Two motor controllers stand on either side of a drone's arm tube, between an upper and a lower motor. A pair of these carriers holds them, one 66 mm inboard and one 66 mm outboard of the rotor axis.

Datum: the tube's axis.
- Tube diameter 50 mm.
- The controllers' flat backs are upright, 83 mm to each side. Each case is 86 mm high and weighs 700 g. At each carrier it has two M4 screws, 36 mm above and below the axis.
- The motors' undersides lie 52 mm above and below the axis. Along the tube, 15 mm is free at each carrier.
- Rotors turn at 1,750 to 2,400 rpm, so vibration is steady.
- The outboard carrier must come off over the tube's end, to release the motors. Its fixings must be reachable past motors and controllers.
- Outdoor use.
- 200 a year for the whole fleet.

The load is small: each carrier bears half of two 700 g controllers. Stiffness and access shape the part. I mill it from 10 mm 6061-T6 plate, so the whole outline is cut from one side.

A ring of 62 mm diameter surrounds the tube with a 50.15 mm bore, and slides off when its screws are out. From it a 20 mm high wing runs to each side. At each end stands a foot 9 mm thick and 86 mm high, matching the controller's back at 83 mm. The feet end 9 mm short of the level of the motors' undersides. Each has two M4 threads, as deep as the foot is thick. The wings meet ring and feet with 8.5 mm radii against vibration cracks.

Two M5 screws enter holes in the tube from opposite sides and stop turning and sliding. They are tilted 40° from the wings, where a driver passes between motor and controller. Flats on the ring seat their heads.

The part in FreeCAD (millimetres):

```python
"""Pod bulkhead."""

import math
import FreeCAD as App
import Part
from FreeCAD import Vector

BOND = 0.15  # play of a socket on a drawn tube
LEAD = 0.5  # lead-in chamfer
TUBE_D = 50
MOUNT_RING_D = 62
ESC_W = 86
ESC_TWIN_Y = 83
ESC_SCREW_Y = 36
HANGER_T = 10
HANGER_FOOT = 9
BULKHEAD_WING = 20
BULKHEAD_FLAT, BULKHEAD_SCREW_ANGLE = 30.5, 40  # a driver passes between motor and controller
X = Vector(1, 0, 0)


def polar(r, angle):
    return (r * math.cos(math.radians(angle)), r * math.sin(math.radians(angle)))


def corners(x, y):
    return [(x, y), (-x, -y), (x, -y), (-x, y)]


def drilled(d, depth, point, normal):
    """A drill that enters a face at a point, against the face's normal."""
    return Part.makeCylinder(d / 2, depth, point, -normal)


def lead_in(d, point, normal):
    return Part.makeCone(d / 2 + LEAD, d / 2 - LEAD, 2 * LEAD, point, -normal)


def slab(width, height, y=0):
    """A plate of the bulkhead's thickness, centred on y."""
    return Part.makeBox(HANGER_T, width, height, Vector(-HANGER_T / 2, y - width / 2, -height / 2))


def slanted(angle):
    return Vector(0, *polar(1, angle))


BULKHEAD_WAY = slanted(BULKHEAD_SCREW_ANGLE)

post = ESC_TWIN_Y - HANGER_FOOT

# ring with two flats, turned from z to the way of the screws
ring = Part.makeCylinder(MOUNT_RING_D / 2, HANGER_T, Vector(-HANGER_T / 2, 0, 0), X)
ring = ring.common(slab(2 * MOUNT_RING_D, 2 * BULKHEAD_FLAT))
ring = ring.rotated(Vector(0, 0, 0), X, BULKHEAD_SCREW_ANGLE - 90)

wing = slab(2 * ESC_TWIN_Y, BULKHEAD_WING)
posts = [slab(HANGER_FOOT, ESC_W, side * (ESC_TWIN_Y + post) / 2) for side in (1, -1)]
body = ring.multiFuse([wing] + posts).removeSplitter()

# inner corners where the wing meets the ring and the posts
inner = [
    e
    for e in body.Edges
    if abs(e.CenterOfMass.x) < 0.01 and abs(abs(e.CenterOfMass.z) - BULKHEAD_WING / 2) < 0.01
]
body = body.makeFillet(8.5, inner)

body = body.cut(drilled(TUBE_D + BOND, HANGER_T, X * (HANGER_T / 2), X))
for side in (1, -1):
    body = body.cut(lead_in(TUBE_D + BOND, X * (side * HANGER_T / 2), X * side))
body = body.cut(drilled(5, 2 * BULKHEAD_FLAT, BULKHEAD_WAY * BULKHEAD_FLAT, BULKHEAD_WAY))
for y, z in corners(ESC_TWIN_Y, ESC_SCREW_Y):
    body = body.cut(drilled(4, HANGER_FOOT, Vector(0, y, z), Vector(0, y, 0)))

result = body
Part.show(result)
```
